- Takes balls out of one end of a ball nut's loaded turns and feeds them back into the other, in either direction.
- Datum: the nut's middle, on the screw axis.
- Balls 2.5 mm, on a 10.4 mm circle; lead 6, right-hand. The screw is 10 mm outside. Screw and nut have Gothic-arch grooves with arcs of 1.35 mm radius; the bottom lies 3.9 mm from the axis in the screw and 6.5 mm in the nut.
- The balls leave the groove 7.4 mm along the axis either way, on opposite sides, 5.2 mm out and 0.7 mm above the axis. Both tangents lie in one upright plane and spread outward going down, 12.7° from upright.
- The way back must run under the screw. The nut body ends 13.5 mm below the axis, and a 1.5 mm clamp plate must fit within that.
- The screw turns at up to 4,500 rpm and mustn't touch the tube.
- Greased; 1,000 a year.

Balls that reach a kink at this speed hammer it, so each leg follows the groove's own tangent, leaning 12.7°. The two legs then share a plane, and the whole tube is one flat bend with two corners.

It is 304 tube, 3.8 mm outside with a 0.5 wall. The 2.8 mm bore gives a 2.5 mm ball 0.3 of play. The corners have a 5 mm radius. The middle runs 10 mm below the axis, so the tube ends at 11.9 and leaves room for the clamp plate.

The mouths are cut round the screw's axis after bending. Each outer wall runs up to the nut's groove, and the sides stop 0.2 mm from the screw's lands. A tongue 0.9 mm wide stays standing and reaches into the screw's groove, where it lifts the balls out.

The model, in CadQuery:

```python
"""Return tube. x = 0 is the nut's middle; z = 0 lies 21 mm below the screw's axis. Each leg's outer wall runs up to the nut's groove, its sides close on the screw's lands, and a tongue reaches into the screw's groove."""

import math
import cadquery as cq

AXIS_Z = 21  # the screw's height
SCREW_D, LEAD = 10, 6
BALL_CIRCLE = 10.4
HELIX_ANGLE = math.atan(LEAD / (math.pi * BALL_CIRCLE))
NUT_L = 22
NUT_TURNS = 2.5
TUBE_D, TUBE_WALL, TUBE_BEND_R, TUBE_Z = 3.8, 0.5, 5, 11
PICK_UP = math.radians(7.4)  # the balls leave the groove so far short of the screw's height, where its two tangents lie in one upright plane
LEG_LEAN = math.acos(math.cos(HELIX_ANGLE) * math.cos(PICK_UP))  # each leg runs along that tangent
MOUTH_IN = 0.05  # the mouths stand so far toward the screw, which evens out the step to the nut's groove
MOUTH_X, MOUTH_Y = (NUT_TURNS / 2 - PICK_UP / math.tau) * LEAD, BALL_CIRCLE / 2 * math.cos(PICK_UP) - MOUTH_IN
MOUTH_Z = AXIS_Z + BALL_CIRCLE / 2 * math.sin(PICK_UP)
MOUTH_GAP = 0.2
TONGUE_X, TONGUE_Z, TONGUE_R = (7.5, 8.4), 19.1, 4.3  # the tongue's sides, its tip, and its back, which clears the groove by 0.2
TUBE_PLANE = cq.Plane(origin=(0, 0, 0), xDir=(MOUTH_X, -MOUTH_Y, 0), normal=(-MOUTH_Y, -MOUTH_X, 0))
MOUTH_OUT = math.hypot(MOUTH_X, MOUTH_Y)  # this and the next: along the tube's plane, from its middle
CORNER_OUT = MOUTH_OUT + (MOUTH_Z - TUBE_Z) * math.tan(LEG_LEAN)


def leg_end(past):
    """In the tube's plane: on a leg's centre line, so far past its mouth."""
    return MOUTH_OUT - past * math.sin(LEG_LEAN), MOUTH_Z + past * math.cos(LEG_LEAN)


def tube_centre_line(past):
    out, top = leg_end(past)
    setback = TUBE_BEND_R * math.tan((math.pi / 2 + LEG_LEAN) / 2)  # from a corner to the ends of its bend
    bend_out, bend_top = leg_end(setback - (MOUTH_Z - TUBE_Z) / math.cos(LEG_LEAN))
    return (
        cq.Workplane(TUBE_PLANE)
        .moveTo(-out, top)
        .lineTo(-bend_out, bend_top)
        .tangentArcPoint((-CORNER_OUT + setback, TUBE_Z), relative=False)
        .lineTo(CORNER_OUT - setback, TUBE_Z)
        .tangentArcPoint((bend_out, bend_top), relative=False)
        .lineTo(out, top)
        .wire()
        .val()
    )


line, clear = tube_centre_line(1), SCREW_D / 2 + MOUTH_GAP
tube = (
    cq.Workplane(cq.Plane(line.startPoint(), TUBE_PLANE.zDir, line.tangentAt(0)))
    .circle(TUBE_D / 2)
    .circle(TUBE_D / 2 - TUBE_WALL)
    .sweep(line)
)
tube = tube.cut(cq.Workplane("XY", origin=(0, 0, MOUTH_Z)).rect(2 * NUT_L, 2 * NUT_L).extrude(NUT_L))

for start, stop in ((-NUT_L, -TONGUE_X[1]), (-TONGUE_X[0], TONGUE_X[0]), (TONGUE_X[1], NUT_L)):
    tube = tube.cut(
        cq.Workplane("YZ", origin=(start, 0, AXIS_Z + clear))
        .slot2D(4 * clear, 2 * clear, 90)
        .extrude(stop - start)
    )

tube = tube.cut(cq.Workplane("YZ", origin=(0, 0, AXIS_Z)).circle(TONGUE_R).extrude(NUT_L, both=True))
tube = tube.cut(
    cq.Workplane("YZ", origin=(0, 0, TONGUE_Z))
    .rect(2 * (TONGUE_R + TUBE_WALL), AXIS_Z + clear - TONGUE_Z, centered=(True, False))
    .extrude(NUT_L, both=True)
)

result = tube
```
